Two of these upright plates, 13 mm apart, carry a drone's swinging nose leg between two plywood frames. We need 120 a year.

Datum is the leg's M6 pivot bolt; forward and up are positive.
- Front frame: rear face at +128, 3 mm thick, with a 3 mm metal yoke ahead of it. Both have a slot 2.2 wide and 8.2 high, centred at height +28.
- Rear frame: front face at -39.5, 3 mm thick, slot 2.2 x 24.2 centred at height +11.
- A 3 mm stop plate lies between the pair, top at +33. Its 12 mm tabs are centred at +84, +60, +36 and -16.
- The belly skin's inside falls from +15 at the front frame to -31 at the rear one. The plate is glued to it.
- The gas cylinder slides in above +41.

In a hard landing each plate takes 2.1 kN upward from the stop plate near +58, and 1.5 kN downward at the bolt.

The forces are high and the space between belly and cylinder is low, so I use 2 mm 7075-T6 sheet. A flat profile with square slots suits laser cutting, followed by tumbling to take off the burr.

The bolt hole is 6.2 mm: 1,500 N / (6 x 2) gives 125 MPa of bearing pressure under the M6 bolt. The stop plate's tabs sit in four slots of 12.3 x 3.3 mm and bear on their upper edges. 5 mm of metal stays above each slot. With three tabs sharing the load, that strip bends at about 85 MPa.

At the front an 8 mm high toe reaches 6 mm forward, through frame and yoke together, so the plywood does not carry the load alone. At the rear a 24 mm tab fills its frame's slot. The lower edge is an arc that follows the belly for gluing. The top edge stays at +38, 3 mm under the cylinder's path. Three 20 mm holes lighten the rear half.

The model, in CadQuery:

```python
"""Nose leg cheek, seen from the side: x runs aft, y up from the fuselage's axis. The pivot bolt, the brief's datum, lies at x = -618, y = -236; forward is -x."""

import math
import cadquery as cq

AXIS_Z = 440  # height of the fuselage's axis above the floor
BOND = 0.15  # glue line
BODY = [(-750, 220, 0.36), (-600, 263, 0.215), (-400, 294, 0.1), (-200, 304, 0.008), (0, 298, -0.065), (200, 278, -0.13),
        (450, 237, -0.203), (700, 176, -0.288), (900, 110, -0.375), (1070, 38, -0.47)]
SHELL = 0.45
NOSE_LEG_T = 12
NOSE_PIVOT = (-618, 204)
BRIDGE_Z = 234
BRIDGE_T = 3
BRIDGE_TABS, BRIDGE_TAB, BRIDGE_PLAY = (-702, -678, -654, -602), 12, 0.3  # its tabs bear on the tops of their slots


def steps(first, last, count):
    return [first + (last - first) * k / count for k in range(count + 1)]


def meridian(y):
    """Radius and slope of the fuselage at a station."""
    k = max(0, min(len(BODY) - 2, sum(row[0] <= y for row in BODY) - 1))
    (y0, r0, m0), (y1, r1, m1) = BODY[k:k + 2]
    step, d = y1 - y0, y - y0
    a = (3 * (r1 - r0) / step - 2 * m0 - m1) / step
    b = (m0 + m1 - 2 * (r1 - r0) / step) / step ** 2
    return r0 + d * (m0 + d * (a + d * b)), m0 + d * (2 * a + 3 * d * b)


def radius(y, depth=0.0):
    """Radius of the surface that lies this deep under the outside."""
    r, slope = meridian(y)
    return r - depth * math.hypot(1, slope)


FRAME_T = 3
NOSE_F = -747.5
SPAR_F = -577
TAB = 24
CHEEK_T, CHEEK_TOP, CHEEK_TAB, CHEEK_TOE = 2, -198, -225, (-208, 8)  # the toe's middle and height
CHEEK_GAP = NOSE_LEG_T + 1
CHEEK_X = (CHEEK_GAP + CHEEK_T) / 2
YOKE_T = 3


def make_nose_leg_cheek():
    stations = steps(NOSE_F + FRAME_T / 2, SPAR_F - FRAME_T / 2, 2)
    keel = [(y, -math.sqrt(radius(y, SHELL + BOND) ** 2 - (CHEEK_X + CHEEK_T / 2) ** 2)) for y in stations]
    tab = cq.Workplane("XY").box(FRAME_T, TAB, CHEEK_T).translate((SPAR_F - 0.2, CHEEK_TAB, 0))
    toe = cq.Workplane("XY").box(2 * (FRAME_T + YOKE_T), CHEEK_TOE[1], CHEEK_T).translate((stations[0], CHEEK_TOE[0], 0))
    slot_y = BRIDGE_Z + BRIDGE_T - AXIS_Z - (BRIDGE_T + BRIDGE_PLAY) / 2
    return (
        cq.Workplane("XY")
        .moveTo(*keel[0])
        .threePointArc(keel[1], keel[2])
        .lineTo(stations[-1], CHEEK_TOP)
        .lineTo(stations[0], CHEEK_TOP)
        .close()
        .extrude(CHEEK_T / 2, both=True)
        .union(tab)
        .union(toe)
        .workplane(origin=(0, 0, 0))
        .pushPoints([(NOSE_PIVOT[0], NOSE_PIVOT[1] - AXIS_Z)])
        .circle(6.2 / 2)
        .cutThruAll()
        .pushPoints([(y, slot_y) for y in BRIDGE_TABS])
        .rect(BRIDGE_TAB + BRIDGE_PLAY, BRIDGE_T + BRIDGE_PLAY)
        .cutThruAll()
        .pushPoints([(-639, -226), (-596, -224), (-596, -249)])
        .circle(20 / 2)
        .cutThruAll()
    )


result = make_nose_leg_cheek()
```
